- Supports one end of a thin plastic shell on a robot, under its four screws there.
- Datum: robot's middle x = 0, wire plane y = 0, ground z = 0.
- It stands on the outer face of a plate at x = -195, which has M4 threads at (y, z) = (-72, 378) and (-161, 285). Nothing may pass inboard of that face.
- The shell is 3 mm thick and curved both ways. Its M4 screws, 8 long, go in square to the skin at about (x, y, z) = (-214, -100, 402), (-238, -160, 335), (-225, -92, 270) and (-210, -152, 238). The shell's inside surface sets the exact seats.
- Load: a 100 N push by hand or by falling ice at any one screw; 18 Hz shaking.
- The shell comes off for service. -40 °C.
- 100 needed yearly.

Four screws at four compound angles would need four brackets in metal. Printed in PA12 from nylon powder, they become one piece without a tool, which suits 100 a year.

A 4 mm plate lies on the side plate and takes two M4 screws through 4.5 mm holes. From it, a 12 mm boss rises square to the skin under each shell screw. Where a boss ends short of the plate, a 10 mm strut carries it back. Everything is trimmed to the shell's inside surface, so the skin rests on the full face of each boss and isn't bent by its screw.

Service means that the screws come out often, and threads in nylon would wear. Each boss therefore has a 5 mm hole for a brass M4 insert 6 mm long, 8 mm deep under the skin, which leaves room for the screw's tip. The piece is cut off flat at x = -195.

CAD program (build123d, mm):

```python
"""Tail former."""

import functools
import math
from build123d import *

PX = (1, 0, 0)
NX = (-1, 0, 0)
PY = (0, 1, 0)
NY = (0, -1, 0)
NZ = (0, 0, -1)
UP = (Align.CENTER, Align.CENTER, Align.MIN)
DOWN = (Align.CENTER, Align.CENTER, Align.MAX)
SIDES = (1, -1)  # the robot's +X end, and its -X end, where this piece sits
CLEAR = {3: 3.4, 4: 4.5, 5: 5.5, 6: 6.6}
SLOT = 24  # doesn't shape this piece
DRIVE_Z = 305
CHEEK_X, CHEEK_T = 187, 8
LEG_X = CHEEK_X + CHEEK_T
SHELL_WALL = 3
SHELL_CORNER = 9
SHELL_LEAN, SHELL_DRAFT = 6, 3  # it leaves its tool forward and a little upward
SHELL_TOP = 427
SHELL_HEM = 177
SHELL_ROWS = [
    (130, -197, 180, 2, 208, 208),
    (235, -197, 180, 2, 208, 208),
    (265, -190, 168, 6, 209, 212),
    (295, -184, 156, 12, 218, 230),
    (322, -178.5, 150, 16, 230, 249),
    (348, -173, 146, 18, 233, 254),
    (370, -168.5, 145, 18, 233, 251),
    (378, -164, 146, 18, 232, 249),
    (384, -156, 148, 17, 232, 247),
    (440, -12, 196, 2, 230, 220),
]
SHELL_SPANS = [(0, 1), (1, 6), (6, 8), (8, 9)]  # skirt, flank, shoulder, roof slope
SPINE_Y, SPINE_X, SPINE_Z, SPINE_FALL = -53, 240, (240, 410), SHELL_LEAN + SHELL_DRAFT  # the part of the shell that stands out at its +X end; its underside falls to draw
SHELL_EYE = (-117, 355, 52, 28, 25)  # y, z, length, width, slope
SHELL_SCREWS = {  # a point outside and the way in
    1: [((221, -108, 500), NZ), ((300, -144, 324), NX), ((300, -92, 270), NX), ((300, -152, 238), NX)],
    -1: [((-214, -100, 500), NZ), ((-238, -300, 335), PY), ((-300, -92, 270), PX), ((-300, -152, 238), PX)],
}
FORMER = [(-64, 392), (-64, 368), (-76, 340), (-82, 260), (-150, 228), (-172, 240), (-168, 290), (-148, 366)]
FORMER_T, FORMER_BOLTS, BOSS_D, BOSS_L = 4, [(-72, 378), (-161, 285)], 12, 13
INSERT_D, INSERT_L = {3: 4, 4: 5}, {3: 4, 4: 6}
CAMERA_BOLTS = [(-8, -8), (8, -8)]
PINCH_CAMERA = (62, 391)
LEAN = math.radians(SHELL_LEAN)


def seat(point, facing):
    """The place on a face where a screw or hole sits: its z looks out of the work."""
    return Location(Plane(point, z_dir=facing))


def drill(points, facing, d, depth):
    with Locations(*[seat(p, facing) for p in points]):
        Cylinder(d / 2, depth, align=DOWN, mode=Mode.SUBTRACT)


def rounded(points, radius):
    with BuildSketch() as outline:
        Polygon(*points, align=None)
        if radius:
            fillet(outline.vertices(), radius)
    return outline.sketch.face() if outline.sketch.face().normal_at().Z > 0 else -outline.sketch.face()


CAMERAS = [Location(Plane((LEG_X + FORMER_T, *SHELL_EYE[:2]), x_dir=PY, z_dir=PX)), Location(Plane((PINCH_CAMERA[0], SLOT, PINCH_CAMERA[1]), x_dir=NX, z_dir=NY))]


def point(place, x=0, y=0, z=0):
    return tuple((place * Pos(x, y, z)).position)


def shell_section(row, corner, depth):
    z, y, flat, fall, *halves = row
    draft, edges, ends = math.radians(SHELL_DRAFT), [], []
    for side, half in zip(SIDES, halves):
        turn, centre = 2 * math.atan2(fall, half - corner - flat), Vector(half - corner, fall + corner)
        points = [Vector(flat, 0), centre + Vector(math.sin(turn), -math.cos(turn)) * corner, centre + Vector(math.cos(draft), -math.sin(draft)) * corner]
        points.append(points[2] + Vector(math.tan(draft), 1) * (depth - points[2].Y))
        a, b, c, d = [Vector(side * p.X, p.Y) for p in points]
        swept = Edge.make_tangent_arc(a, (side, 0, 0), b)
        edges += [swept, Edge.make_tangent_arc(b, swept % 1, c), Edge.make_line(c, d)]
        ends.append((a, d))
    edges += [Edge.make_line(*pair) for pair in zip(*ends)]
    return Plane((0, y, z), x_dir=PX, z_dir=(0, math.sin(LEAN), math.cos(LEAN))) * Face(Wire(edges))


def shell_rows(wall):
    """The rows, moved in by a wall."""
    up, rows = Vector(math.sin(LEAN), math.cos(LEAN)), []
    for k, (z, y, flat, fall, *halves) in enumerate(SHELL_ROWS):
        before, after = SHELL_ROWS[max(k - 1, 0)], SHELL_ROWS[min(k + 1, len(SHELL_ROWS) - 1)]
        runs = [run for run in (Vector(y - before[1], z - before[0]), Vector(after[1] - y, after[0] - z)) if run.length]
        along = sum((run.normalized() for run in runs), Vector()).normalized()
        shift = Vector(along.Y, -along.X) * wall / along.dot(runs[0].normalized())
        rise = Vector(after[1] - before[1], after[0] - before[0]).dot(up)
        slopes = [(b - a) / rise for a, b in zip(before[4:], after[4:])]
        rows.append((z + shift.Y, y + shift.X, flat, fall, *(half - wall * math.hypot(1, s) + s * shift.dot(up) for half, s in zip(halves, slopes))))
    return rows


@functools.cache
def shell_body(wall=0):
    """The shell's outer body, or with a wall the room inside it."""
    sections = [shell_section(row, SHELL_CORNER - wall, 330 + wall) for row in shell_rows(wall)]
    with BuildPart() as spine:
        plan = [(150, SPINE_Y + wall), (SPINE_X - wall, SPINE_Y + wall), (SPINE_X - wall + 8, 100), (150, 100)]
        extrude(Plane.XY.offset(SPINE_Z[1] - wall) * rounded(plan, 0), amount=SPINE_Z[1] - SHELL_HEM, dir=NZ)
        split(bisect_by=Plane((0, SPINE_Y, SPINE_Z[0])).rotated((-SPINE_FALL, 0, 0)).offset(wall))
        fillet([e for e in spine.edges() if e.center().X > 160 and e.center().Y < 90 and e.center().Z > SPINE_Z[0] + wall + 1], 6 - wall)
    with BuildPart() as body:
        for first, last in SHELL_SPANS:
            loft(sections[first:last + 1], ruled=last == first + 1)
        add(spine.part)
        split(bisect_by=Plane.XY.offset(SHELL_TOP - wall), keep=Keep.BOTTOM)
    return body.part


def shell_seat(start, way):
    """Where a line from outside meets the shell, square to its skin."""
    spot, normal = min(shell_body().find_intersection_points(Axis(start, way)), key=lambda hit: (hit[0] - Vector(start)).length)
    return seat(spot, normal if normal.dot(Vector(way)) < 0 else -normal)


FORMER_SEATS = {side: [shell_seat(*line) for line in lines] for side, lines in SHELL_SCREWS.items()}


def shell_boss(place):
    with Locations(place):
        Cylinder(BOSS_D / 2, BOSS_L + SHELL_WALL, align=DOWN)


side = -1

with BuildPart() as plate:
    extrude(Plane.YZ.offset(side * LEG_X) * rounded(FORMER, 6), amount=FORMER_T, dir=(side, 0, 0))
    for place in FORMER_SEATS[side]:
        shell_boss(place)
        knee = Vector(point(place, z=-BOSS_L))
        root = Vector(side * LEG_X, max(knee.Y, -148) if knee.Z > DRIVE_Z else knee.Y, min(knee.Z, 376))
        if abs(knee.X) > LEG_X + FORMER_T + 1:
            with Locations(seat(knee, root - knee)):
                Cylinder(BOSS_D / 2 - 1, (root - knee).length + 3, align=UP)
    split(bisect_by=Plane((side * LEG_X, 0, 0), z_dir=(side, 0, 0)))
    add(shell_body(SHELL_WALL), mode=Mode.INTERSECT)
    with Locations(*FORMER_SEATS[side]):
        Cylinder(INSERT_D[4] / 2, INSERT_L[4] + 2 + SHELL_WALL, align=DOWN, mode=Mode.SUBTRACT)
    drill([(side * LEG_X, *p) for p in FORMER_BOLTS], (-side, 0, 0), CLEAR[4], FORMER_T)
    if side > 0:
        drill([point(CAMERAS[0], *p) for p in CAMERA_BOLTS], PX, CLEAR[3], FORMER_T)
        drill([point(CAMERAS[0], 0, 2)], PX, 8, FORMER_T)

result = plate.part
```
